- Cross member under one end of a slatted outdoor table top; it carries the slats and closes the frame beneath them.
- Datum: middle of its length, on its upper face; x along it, z up.
- Above: seven aluminium slats, 80 mm wide, at 85.5 mm pitch, resting on z = 0.
- At each end: a lengthwise tube, 25 wide and 25 high, with its upper face at z = 0 and its outer face at x = ±296.5. Its end is cut at 45° to meet this member in a closed corner.
- Beyond each lengthwise tube: a rail of the table, with its inner face at x = ±297.5. The finished top is lowered between the two rails.
- Load: up to 320 N at mid-length, from a hand on the slats' overhanging ends; the lengthwise tubes support it, 568 mm apart on centres.
- Rain gets everywhere, and it freezes.
- Two per table, 10,000 tables a year.

The corners call for a 25 x 25 section cut at 45°, 593 mm over its long side. I make it of 6063-T6 tube, which welds to the aluminium slats, with a 2 mm wall.

The hand gives 320 x 568 / 4 = 45,400 N mm. With a section modulus of 1,308 mm³ the stress is 35 MPa. The slats are welded on right where the bending is greatest, so I compare it with softened metal, about 65 MPa.

Mitred corners shut the frame's hollow. Hot gas from welding would then blow through the last bead, and any water that got in would stay and freeze. Two 4 mm holes in the underside, 240 mm either side of the middle, vent and drain it. The tube is sawn and drilled before welding, and powder coated with the finished top.

CAD program (FreeCAD, mm):

```python
"""End bearer. The origin is on the tube's axis, so the upper face is at z = 12.5; the long side is to -y."""

import FreeCAD as App
import Part
from FreeCAD import Vector

WIDTH = 635
TUBE_T = 20
EDGE_R = 1  # outside corners of all extrusions
OPENING = WIDTH - 2 * TUBE_T
BEARER_W, BEARER_H, BEARER_WALL = 25, 25, 2  # tube of the frame under the slats
TOP_PLAY = 1  # a side, between the top and the rails, for coat and weld scatter
END_BEARER_L = OPENING - 2 * TOP_PLAY
DRAIN_D, DRAIN_Y = 4, 240


def tube(w, h, wall, length):
    """Rectangular tube along X, centred on the YZ plane."""
    outer = Part.makeBox(length, w, h, Vector(-length / 2, -w / 2, -h / 2))
    outer = outer.makeFillet(EDGE_R, [e for e in outer.Edges if e.BoundBox.XLength > length / 2])
    bore = Part.makeBox(
        length, w - 2 * wall, h - 2 * wall, Vector(-length / 2, -w / 2 + wall, -h / 2 + wall)
    )
    return outer.cut(bore)


length = END_BEARER_L
mid = (length - BEARER_W) / 2  # mitre plane on the tube's axis

outline = Part.makePolygon([
    Vector(-mid - BEARER_W, -BEARER_W, -BEARER_H),
    Vector(mid + BEARER_W, -BEARER_W, -BEARER_H),
    Vector(mid - BEARER_W, BEARER_W, -BEARER_H),
    Vector(-mid + BEARER_W, BEARER_W, -BEARER_H),
    Vector(-mid - BEARER_W, -BEARER_W, -BEARER_H),
])
mitred = Part.Face(outline).extrude(Vector(0, 0, 2 * BEARER_H))

# weld vent and drain
drains = [
    Part.makeCylinder(DRAIN_D / 2, BEARER_WALL, Vector(x, 0, -BEARER_H / 2))
    for x in (-DRAIN_Y, DRAIN_Y)
]

result = tube(BEARER_W, BEARER_H, BEARER_WALL, length).common(mitred).cut(drains)
Part.show(result)
```
